This part joins the upright spindle of a lifting arm to the top of its column and passes on a tilting moment of 2450 N m from any side. The spindle's steel foot is 110 mm in diameter and 24 mm long, with an 8 mm weld bevel round its lower end. The column ends in a plate 225 mm across and 12 mm thick, with a 130.6 mm opening and eight 12 mm holes at (±95, ±30) and (±30, ±95) mm from the axis; a 150 mm square tube stands beneath it. On the upper face a flat stop ring turns, reaching 110 mm from the axis, and a 12 mm dowel at (0, 99.5) mm ends its travel. Yearly need: 200.

Because a ring sweeps the upper face, no screw head or weld may stand above it. The eight screws therefore come from below, outside the column's tube, into M10 threads through the 12 mm flange. The worst one, with the arm pointing straight away from it, has a lever of 99.6 mm and takes 2450 × 99.6 / 39,700 (the sum of the squared distances from the tilting axis, in mm²), or about 6.1 kN.

The spindle's foot is welded in, so I choose S355, turned from a sawn disc. A 130 mm spigot drops into the column plate's opening and centres the arm. It also doubles the depth round the 110 mm bore to 24 mm, so the foot can be welded at top and bottom. An 8 mm bevel at the top sinks that weld into the steel, where it can be dressed flush.

The rim is 225 mm across, which carries the whole ring and matches the column's plate. A reamed 12 mm hole takes the stop's dowel.

The part in build123d (millimetres):

```python
"""Arm flange."""

import math
from collections import namedtuple
from build123d import *

SLEW_MID = -90
SLEW_TRAVEL = 375
FLANGE_D, FLANGE_T, SPIGOT_D = 225, 12, 130
SPINDLE_FOOT_D = 110
WELD_BEVEL = 8
CHEEK_Y = 70
STOP_T = 10
STOP_POST_D = 16
STOP_POST_R = 95
SLEW_BUFFER_H = 20
RING_PIN_D = 12
RING_TAB_W = 30
RING_FLOAT = math.degrees(math.asin((CHEEK_Y - STOP_T - SLEW_BUFFER_H - STOP_POST_D / 2) / STOP_POST_R))
RING_SWING = SLEW_TRAVEL / 2 - RING_FLOAT
RING_PIN_R = (RING_TAB_W + RING_PIN_D) / 2 / math.sin(math.radians(RING_SWING))
UP = (0, 0, 1)
DOWN = (0, 0, -1)
BOTH = (-1, 1)
ON_BASE = (Align.CENTER, Align.CENTER, Align.MIN)
COARSE = {3: 0.5, 4: 0.7, 5: 0.8, 6: 1, 8: 1.25, 10: 1.5, 12: 1.75, 16: 2, 20: 2.5}
Holes = namedtuple("Holes", "points along d depth tap thread pitch ream sink", defaults=(0, 0, 0, False, 0))


class Radius(float):
    """In a turned profile, a fillet in place of a chamfer."""


def tapped(points, along, size, thread, pitch=None, sink=0):
    """Tapped holes, drilled three pitches deeper than their thread."""
    pitch = pitch or COARSE[size]
    return Holes(points, along, round(size - pitch + 0.01, 1), thread + 3 * pitch, size, thread, pitch, sink=sink)


def grid(x, y, z=0, centre=(0, 0)):
    return [(centre[0] + i * x, centre[1] + j * y, z) for i in BOTH for j in BOTH]


def polar(radius, angle, z=0):
    return (radius * math.cos(math.radians(angle)), radius * math.sin(math.radians(angle)), z)


def drill(*sets):
    """Cuts sets of holes, with drill point, thread and countersink, in the piece being built."""
    for h in sets:
        with Locations(*[Plane(p, z_dir=h.along) for p in h.points]):
            Cylinder(h.d / 2, h.depth, align=ON_BASE, mode=Mode.SUBTRACT)
            with Locations((0, 0, h.depth)):
                Cone(h.d / 2, 0, 0.3 * h.d, align=ON_BASE, mode=Mode.SUBTRACT)
            if h.tap:
                Cylinder(h.tap / 2, h.thread, align=ON_BASE, mode=Mode.SUBTRACT)
            if h.sink:
                Cone(h.sink / 2, 0, h.sink / 2, align=ON_BASE, mode=Mode.SUBTRACT)


def outline(points, plane=Plane.XY):
    """A sketch through corners (u, v), or (u, v, radius) where they are rounded."""
    corners = [p[:2] for p in points]
    clockwise = sum(a[0] * b[1] - a[1] * b[0] for a, b in zip(corners, corners[1:] + corners[:1])) < 0
    with BuildSketch(plane) as sketch:
        Polygon(*(corners[::-1] if clockwise else corners), align=None)
        for u, v, radius in (p for p in points if len(p) == 3):
            fillet(sketch.vertices().sort_by_distance((u, v, 0))[0], radius)
    return sketch.sketch


def chamfered(profile):
    """The corners of a turned profile given as (r, z), (r, z, chamfer) or (r, z, Radius)."""
    corners = []
    for before, p, after in zip(profile[-1:] + profile[:-1], profile, profile[1:] + profile[:1]):
        if len(p) == 2 or isinstance(p[2], Radius):
            corners.append(p)
            continue
        for q in (before, after):
            share = p[2] / math.dist(p[:2], q[:2])
            corners.append((p[0] + (q[0] - p[0]) * share, p[1] + (q[1] - p[1]) * share))
    return corners


def turn(profile, mode=Mode.ADD):
    revolve(outline(chamfered(profile), Plane.XZ), Axis.Z, mode=mode)


def turned(profile, *holes):
    with BuildPart() as part:
        turn(profile)
        drill(*holes)
    return part.part


FLANGE_HOLES = tapped(grid(95, 30, -FLANGE_T) + grid(30, 95, -FLANGE_T), UP, 10, FLANGE_T + 3)
ARM_FLANGE = [(SPINDLE_FOOT_D / 2, -2 * FLANGE_T, 1), (SPIGOT_D / 2, -2 * FLANGE_T, 1), (SPIGOT_D / 2, -FLANGE_T), (FLANGE_D / 2, -FLANGE_T, 0.5),
              (FLANGE_D / 2, 0, 1), (SPINDLE_FOOT_D / 2, 0, WELD_BEVEL)]
RING_PIN_HOLE = Holes([polar(-RING_PIN_R, SLEW_MID)], DOWN, RING_PIN_D, FLANGE_T + 2, ream=True)

result = turned(ARM_FLANGE, FLANGE_HOLES, RING_PIN_HOLE)
```
